- Service lid in the floor of a serving robot's lowest shelf. Dishes stand on it, and electronics lie beneath.
- Datum: the lid's centre; x across, y along.
- It lies in a rebate 269 × 375 mm, 3 mm deep, with corners of 20.5 mm, and must be flush.
- The opening under it is 224 × 326 mm.
- M4 inserts, melted into the plastic, lie at x ±124.5 with y ±50 and ±150, and at x ±45 with y ±177.
- A foam gasket between opening and inserts must be squeezed evenly from 4 to 2.6 mm.
- Load: 10 kg, possibly all in the middle.
- Spilled drinks and daily wiping.
- 1,500 a year.

The rebate allows 3 mm, so the lid must be stiff at that thickness. Aluminium sheet is: 100 N in the middle of the 224 × 326 mm opening bends it by less than 0.5 mm, so the gasket stays pressed. The same plate in ABS would bend some thirty times as far.

It is laser-cut to 268 × 374 mm with 20 mm corners, which leaves 0.5 mm all round. A flat outline needs no tool of its own. The 5052 alloy resists wet cleaning, and a powder coat covers it.

The twelve holes are drilled and countersunk in a jig, as the heads must lie flush under plates and cloths. They are 4.8 mm wide, which gives each M4 shank 0.4 mm each way, as inserts melted into a moulding scatter. The heads need the same play: in countersinks of their own 9 mm, a head over an insert 0.4 mm off would ride up the cone and stand up to 0.4 mm proud. So the countersinks are 9.8 mm wide; a head lies 0.4 mm deep over a true insert, and flush over one that is 0.4 mm off. No two neighbouring screws are more than 100 mm apart, which keeps the squeeze even between them.

The model, in CadQuery:

```python
"""Hatch. Lies flush in the deck, over the fuse, the boards and the computer. Its centre is at y = -1 here, and its underside at z = 0."""

import cadquery as cq

HATCH = (268, 374, 20)
HATCH_Y = -1
HATCH_T = 3
HATCH_HOLE = 4.8  # ISO 273 coarse
HATCH_SINK = 9.8  # keeps a 9 mm head flush over an insert that is 0.4 off
HATCH_SCREWS = [(s * x, HATCH_Y + t * y) for s in (-1, 1) for t in (-1, 1) for x, y in ((124.5, 50), (124.5, 150), (45, 177))]

width, length, corner = HATCH

hatch = (
    cq.Workplane("XY")
    .center(0, HATCH_Y)
    .rect(width, length)
    .extrude(HATCH_T)
    .edges("|Z")
    .fillet(corner)
)

hatch = (
    hatch.faces(">Z")
    .workplane(origin=(0, 0, HATCH_T))
    .pushPoints(HATCH_SCREWS)
    .cskHole(HATCH_HOLE, HATCH_SINK, 90)
)

result = hatch
```
